One finger of a toy-sized robot gripper is built from two equal layers, 3 mm thick and 3 mm apart; design the layer, 6,000 a year. The finger's axis is the datum. A servo horn lies between the layers: its 7 mm hub passes through the lower one, and 2.2 mm screws at x = 9.5 and 14.5 mm come up through the lower one and end 2 mm inside the upper one. The horn's centre screw must be reached from above. The opposite finger turns on an axis 21 mm away and must mirror this one exactly; it has a 13-tooth gear of module 1.5, shift 0.5 and 20° pressure angle, with a tooth position on its own centre line. Together they pinch 20 mm cubes about 60 mm ahead of the axes and swing open by 100°. A rubber sleeve with a 12.5 mm deep pocket covers the tip, which is 6 mm wide. At stall the servo gives 0.18 N m.

Equal and opposite motion needs an equal gear, so I cut 13-tooth geometry straight into the root. The finger takes the place of two teeth, and eleven remain. The opposite gear has a tooth position on its centre line, so this one has a gap there, and the two close evenly. At 21 mm the tooth tips clear the opposite root by 0.4 mm.

Laser-cut plywood makes gear and finger one piece. The hub hole is 7.1 mm; in the upper layer it lets the screwdriver through. Horn screw holes are 2.3 mm.

From the root the finger runs out, then inward in three straight pieces to a tip 60 mm from the axis, so there is room for a cube behind the tips. Two round knuckles have 3.2 mm holes for screws that join the layers. If one tip took the whole stall, 3 N, the lower layer would see about 5.6 MPa at the outer horn screw, which plywood bears well; the upper layer takes its share only from the first knuckle on. The tip is straight for 13 mm, enough for the sleeve.

CAD program (CadQuery, mm):

```python
"""Drive finger."""

from math import acos, cos, degrees, pi, radians, sin, tan
import cadquery as cq

PLY = 3
M3_HOLE = 3.2
TAPPER_HOLE = 2.3
TAB_LEAD = 0.5  # chamfer of the tip's corners, which eases the sleeve on
HORN_HUB = 7
HUB_HOLE = HORN_HUB + 0.1  # the hub is the plate's pilot, and takes the torque together with the outer screw
HORN_SCREWS = (9.5, 14.5)
MODULE, TEETH, SHIFT, PRESSURE_ANGLE = 1.5, 13, 0.5, 20
FINGER_BONES = [(23.5, 0), (16, -19), (13, -75), (15, -45)]  # length, direction
FINGER_W, TIP_W, KNUCKLE_D = 7.2, 6, (8.6, 10)


def polar(r, angle):
    return cq.Vector(r * cos(radians(angle)), r * sin(radians(angle)), 0)


def disc(centre, d):
    return cq.Workplane("XY").pushPoints([centre]).circle(d / 2).extrude(PLY)


def horn_seat():
    """Holes for the hub and the two screws of a single horn that points to +x."""
    return (
        cq.Workplane("XY")
        .circle(HUB_HOLE / 2)
        .pushPoints([(x, 0) for x in HORN_SCREWS])
        .circle(TAPPER_HOLE / 2)
        .extrude(PLY)
    )


def gear_tooth():
    """One involute tooth on +x, each flank an arc through three of its points."""
    pitch_r, alpha = MODULE * TEETH / 2, radians(PRESSURE_ANGLE)
    base_r, tip_r = pitch_r * cos(alpha), pitch_r + MODULE * (1 + SHIFT)
    involute = lambda a: tan(a) - a
    half = lambda r: degrees((pi / 2 + 2 * SHIFT * tan(alpha)) / TEETH + involute(alpha) - involute(acos(base_r / r)))
    radii = (base_r, (base_r + tip_r) / 2, tip_r)
    left, right = [[polar(r, s * half(r)) for r in radii] for s in (1, -1)]
    return (
        cq.Workplane("XY")
        .moveTo(0, 0)
        .lineTo(left[0].x, left[0].y)
        .threePointArc(left[1], left[2])
        .lineTo(right[2].x, right[2].y)
        .threePointArc(right[1], right[0])
        .close()
        .extrude(PLY)
    )


def finger_joints(hand):
    """Pivot, two knuckles, root of the tip, and tip. hand is 1 for the drive finger and -1 for the idler."""
    joints = [cq.Vector(0, 0, 0)]
    for length, direction in FINGER_BONES:
        joints.append(joints[-1] + polar(length, hand * direction))
    return joints


def finger_plate(hand):
    """The drive finger stands in place of a tooth gap, the idler in place of a tooth, so that the two close evenly."""
    joints, step = finger_joints(hand), 360 / TEETH
    places = [k + 0.5 for k in range(1, TEETH - 1)] if hand > 0 else range(1, TEETH)
    plate = cq.Workplane("XY").circle(MODULE * (TEETH / 2 - 1.25 + SHIFT)).extrude(PLY)
    tooth = gear_tooth()
    for k in places:
        plate = plate.union(tooth.rotate((0, 0, 0), (0, 0, 1), k * step))
    for i, ((length, direction), width) in enumerate(zip(FINGER_BONES, (FINGER_W, FINGER_W, FINGER_W, TIP_W))):
        bone = cq.Workplane("XY").box(length, width, PLY, centered=(False, True, False))
        if i == len(FINGER_BONES) - 1:
            bone = bone.faces(">X").edges("|Z").chamfer(TAB_LEAD)
        plate = plate.union(bone.rotate((0, 0, 0), (0, 0, 1), hand * direction).translate(joints[i]))
    plate = plate.union(disc(joints[3], FINGER_W))
    for knuckle, d in zip(joints[1:3], KNUCKLE_D):
        plate = plate.union(disc(knuckle, d)).cut(disc(knuckle, M3_HOLE))
    return plate


result = finger_plate(1).cut(horn_seat())
```
